A camera crane of about 670 kg rolls on four wheels and can also stand on a screw jack outside each wheel. This part carries one wheel and its jack from the steering knuckle. Measured outward from the knuckle's face, the knuckle has a bore of 25 mm, 50 deep, with an 8 mm cross pin at -24. The wheel's hub runs from 10 to 66 on a 6205 bearing (25 mm bore) at each end. The jack's carrier starts at 66, with a bore of 25.05 that ends at 124 and an 8 mm cross pin at 103. The jack itself stands at 148. On uneven ground two jacks may carry everything, 3.3 kN each. We need 80 a year.

The jack decides the strength, because it stands further out than the wheel. At the knuckle's face it bends the axle with 3.3 kN × 148 mm = 488 N m. A 25 mm bar has a modulus of 1534 mm³, so the stress is 318 MPa. Mild steel would yield. Quenched and tempered 42CrMo4, at 650 MPa, holds with a factor of two.

It is turned from bar. One diameter of 25 serves knuckle, bearings and carrier, and a collar of 33 mm, 10 long, sets the wheel's distance and gives the inner bearing ring a shoulder. The inner end is 48 long in its 50 mm bore, and the outer end stops at 123, so neither touches bottom before the faces meet. Both ends have a 1 mm chamfer to enter their bores. The two 8 mm cross holes are drilled in a jig, and the axle is blackened and oiled against rust.

CAD program (CadQuery, mm):

```python
"""Stub axle. z = 0 is the knuckle's face."""

import cadquery as cq

AXLE_D = 25
KNUCKLE_FACE, WHEEL_OUT, WHEEL_HUB_W, JACK_OUT = 82, 120, 56, 230  # outward from the kingpin
AXLE_PINS = (58, 185)  # cross pins in knuckle and jack carrier

hub, end = WHEEL_OUT - WHEEL_HUB_W / 2 - KNUCKLE_FACE, JACK_OUT - 25 - KNUCKLE_FACE

axle = (
    cq.Workplane("XZ")
    .polyline([
        (0, -48),
        ((AXLE_D - 0.02) / 2, -48),
        ((AXLE_D - 0.02) / 2, 0),
        (33 / 2, 0),
        (33 / 2, hub),
        (AXLE_D / 2, hub),
        (AXLE_D / 2, end),
        (0, end),
    ])
    .close()
    .revolve(360, (0, 0, 0), (0, 1, 0))
    .faces("<Z or >Z")
    .edges()
    .chamfer(1)
)

pin_holes = (
    cq.Workplane("YZ")
    .pushPoints([(0, y - KNUCKLE_FACE) for y in AXLE_PINS])
    .circle(8 / 2)
    .extrude(15, both=True)
)

result = axle.cut(pin_holes)
```
